The pinion of a clamp drive sits on a gearbox shaft and needs a second bearing at its outer end, a 6211 (55 x 100 x 21 mm), which this part holds 60 to 81 mm outside a 40 mm side plate. The plate has a recess 150 mm across and 4 mm deep, bored in line with the gearbox; the pinion is 100 mm over its teeth and meshes with a gear of 185 mm tip radius on an axis 225 mm away, which turns between 8 and 58 mm from the plate, while beyond 59 mm a rod's eye sweeps a radius of 125 mm about the gear's axis. At 3150 N·m on the gear the teeth push with 3150/0.18/cos 20° = 18.6 kN, shared by gearbox and bearing; the drive is greased and enclosed, and we build 60 a year.

Three bearings on one shaft line work against each other unless they are in line. So the spigot, which centres the housing in the plate's recess, and the bearing's seat are turned in one set-up. Hollow S355 bar suits 60 a year and saves most of the boring.

- **Bore:** 104 mm leaves 2 mm round the pinion's teeth, and the wall is 23 mm thick.
- **Mouth:** one side is milled away 38 mm from the axis. The gear's teeth come to 225 - 185 = 40 mm, so 2 mm remain.
- **Ring:** the mouth stops at 60 mm, 2 mm past the gear's face. The bearing thus sits in a full ring, which a slot right through would have let spread.
- **Seat:** 0.02 mm under the bearing's size, so that it grips the outer ring without a cap.
- **Screws:** four M10 run the full 85 mm length, at 72° steps; the fifth place is the mouth.

The part in OpenSCAD (millimetres):

```openscad
// Pinion housing. Centred in the side plate, it holds the pinion's outer bearing.
// Its mouth for the gear is toward +x; z = 0 is the plate's outer face.

$fn = 192;
eps = 0.01;

CLEARANCE_10 = 11;
SLIP = 0.02;
SEAT_PRESS = 0.02;  // a seat M7 grips a bearing ring that no cap holds
LEAD_IN = 1;
PLATE_IN = 1682;
PLATE_T = 40;
PLATE_OUT = PLATE_IN + PLATE_T;

// the pinion's housing
BELL_D = 150;
BELL_BORE = 104;
BELL_SINK = 4;
BELL_MOUTH = 38;
BELL_CIRCLE = 128;

CRANK_OUT = 1780;
BEARING_D = 100;
BEARING_W = 21;

BELL_TURNS = [for (k = [1 : 4]) 72 * k];  // of its screws, from the mouth

OUTBOARD_IN = CRANK_OUT + 2;  // the pinion's own bearing
OUTBOARD_OUT = OUTBOARD_IN + BEARING_W;

d = BELL_D - SLIP;
bore = BEARING_D - SEAT_PRESS;
seat = OUTBOARD_IN - PLATE_OUT;
top = OUTBOARD_OUT - PLATE_OUT;

// A profile of [diameter, z], turned about z.
module turned(profile) {
    rotate_extrude()
        polygon([for (p = profile) [p[0] / 2, p[1]]]);
}

module block(x0, x1, y0, y1, z0, z1) {
    translate([x0, y0, z0])
        cube([x1 - x0, y1 - y0, z1 - z0]);
}

difference() {
    // housing seat 6211
    turned([
        [BELL_BORE, -BELL_SINK],
        [d - 1, -BELL_SINK],
        [d, 0.5 - BELL_SINK],
        [d, top - 1],
        [d - 2, top],
        [bore + 2 * LEAD_IN, top],
        [bore, top - LEAD_IN],
        [bore, seat],
        [BELL_BORE, seat]
    ]);

    block(BELL_MOUTH, d, -d, d, -BELL_SINK - eps, seat);

    for (turn = BELL_TURNS)
        rotate([0, 0, turn])
            translate([BELL_CIRCLE / 2, 0, -BELL_SINK - eps])
                cylinder(d = CLEARANCE_10, h = top + BELL_SINK + 2 * eps);
}
```
